This floor ties a robot's chassis to its upper frame. Datum: centre of its underside, nose toward -y.

Below, M6 screws into posts: (±180, 116), (99.5, -86), (111.5, -74), (-111.5, -86), (-99.5, -74). Brackets hang on M4: (±16, -196), (±91, -166.4), (±108.7, -163).

Above: uprights, M5 from below at (±207, ±20); their feet, M5 at x ±170, y 0 and ±50; computer, M4 at (±66, -88) and (±66, -16); circuit board on M3 standoffs, pressed into 4.2 mm holes, at (±50, 23) and (±50, 89).

Round the edge a plastic flange, inner radius 227, is clamped from below by M4 screws on radius 234, at 18.5, 55.5, 90, 120 and 155 degrees to each side of the nose. Its wall has radius 244.

Cable bundles of 30 mm cross at (±122, 0), (0, 140), (56, -172), (0, -124). Let air through, but not over |x| < 80, y 30 to 130. Each upright brings 22 N m. 2,000 yearly.

Everything here bolts flat against the upper or the lower side, so the deck is a plain disc of 5 mm mild steel, laser-cut. The threads go straight into the plate: an upright's 22 N m over 100 mm puts 220 N on an outer foot screw, and 5 mm holds six turns of M5. They are drilled and tapped in a jig after cutting, then the plate is zinc-plated.

A radius of 241 leaves 3 mm to the plastic wall and covers 14 mm of the flange, with the screws in the middle of that strip. Posts and uprights get clearance holes, since their threads are in the other piece.

Five 36 mm holes take rubber grommets for the cables. Four 64 mm air holes lie at (±138, 148) and (±150, -118), outside the forbidden area. The rear two leave a closed rim 6.6 mm wide, between two flange screws. Only 12 mm further back, each would break through the rim in a mouth 25 mm wide that ends in two sharp 20 degree points, which can cut whoever lifts the disc. Even rounded, such points could catch a glove. The disc weighs about 6.4 kg, low in the robot.

The model, in CadQuery:

```python
"""Deck."""

import math
import cadquery as cq

STEP_AT = (97, -150, 264)
STEP_TOE = 11
STEP_FOOT = [(-9, -15), (9, -15)]
PLATE_T = 5
CLEAR = {3: 3.4, 4: 4.5, 5: 5.5, 6: 6.6}
STANDOFF_HOLE = 4.2
DECK_R = 241
POSTS = [(-180, 116), (180, 116)]
RIM_R = 234
BAND_ANGLES, SKIRT_ANGLES = (-90, -55.5, -18.5, 18.5, 55.5, 90), (-155, -120, 120, 155)  # degrees from the nose
GROMMETS, GROMMET_D = [(-122, 0), (122, 0), (0, 140), (56, -172), (0, -124)], 36
AIR_HOLES, AIR_D = [(x * side, y) for x, y in ((138, 148), (150, -118)) for side in (-1, 1)], 64  # clear of the area that must let no air through, and inside the rim, which stays closed for the hands that lift it
PIVOT_Y = -80
CARRIER_X = 140
CARRIER = 40
BUSH_L = 30
SLEEVE_L = 34
PIVOT_POST, PIVOT_POST_SCREWS = 25, [(-6, -6), (6, 6)]  # a square post from base plate to deck
SLEEVE_X = CARRIER_X - CARRIER / 2 - (SLEEVE_L - BUSH_L) / 2
PIVOT_POSTS = [(side * (SLEEVE_X - PIVOT_POST / 2), PIVOT_Y) for side in (-1, 1)]
COMPUTER_Y = -52
COMPUTER_SCREWS = [(x, y) for x in (-66, 66) for y in (-36, 36)]
CONTROL_Y = 56
CONTROL_SCREWS = [(x, y) for x in (-50, 50) for y in (-33, 33)]
CAMERA_FOOT = [(-16, -196), (16, -196)]
UPRIGHT_X = 197
UPRIGHT_T = 20
UPRIGHT_SLOT = 20
UPRIGHT_MID = UPRIGHT_X + UPRIGHT_T / 2
FOOT_SCREWS = [(170, y) for y in (-50, 0, 50)]
SIDES = (-1, 1)


def round_rim(angle, r=RIM_R):
    return (r * math.sin(math.radians(angle)), -r * math.cos(math.radians(angle)))


def shifted(spots, x=0.0, y=0.0):
    return [(u + x, v + y) for u, v in spots]


def both_sides(spots):
    return [(side * x, y) for side in SIDES for x, y in spots]


def spots_at(places, spots):
    """Where a pattern's spots fall, in each of these places."""
    return [(place * cq.Location((*spot, 0))).toTuple()[0][:2] for place in places for spot in spots]


BAND_SCREWS, SKIRT_SCREWS = ([round_rim(angle) for angle in angles] for angles in (BAND_ANGLES, SKIRT_ANGLES))  # from below, into the deck
RIM_SCREWS = BAND_SCREWS + SKIRT_SCREWS
STEP_PLACES = [cq.Location((side * STEP_AT[0], STEP_AT[1], 0), (0, 0, 1), side * STEP_TOE) for side in SIDES]
STEP_SPOTS = spots_at(STEP_PLACES, STEP_FOOT)
PIVOT_SPOTS = [spot for x, y in PIVOT_POSTS for spot in shifted(PIVOT_POST_SCREWS, x, y)]
UPRIGHT_ENDS = both_sides([(UPRIGHT_MID, -UPRIGHT_SLOT), (UPRIGHT_MID, UPRIGHT_SLOT)])

deck = (
    cq.Workplane("XY")
    .circle(DECK_R)
    .extrude(PLATE_T)
    .faces(">Z")
    .workplane(origin=(0, 0, PLATE_T))
    .pushPoints(GROMMETS)
    .hole(GROMMET_D)
    .pushPoints(AIR_HOLES)
    .hole(AIR_D)
    .pushPoints(POSTS + PIVOT_SPOTS)
    .hole(CLEAR[6])
    .pushPoints(UPRIGHT_ENDS)
    .hole(CLEAR[5])
    .pushPoints(both_sides(FOOT_SCREWS))
    .hole(5)
    .pushPoints(shifted(COMPUTER_SCREWS, y=COMPUTER_Y) + CAMERA_FOOT + STEP_SPOTS + RIM_SCREWS)
    .hole(4)
    .pushPoints(shifted(CONTROL_SCREWS, y=CONTROL_Y))
    .hole(STANDOFF_HOLE)
)

result = deck
```
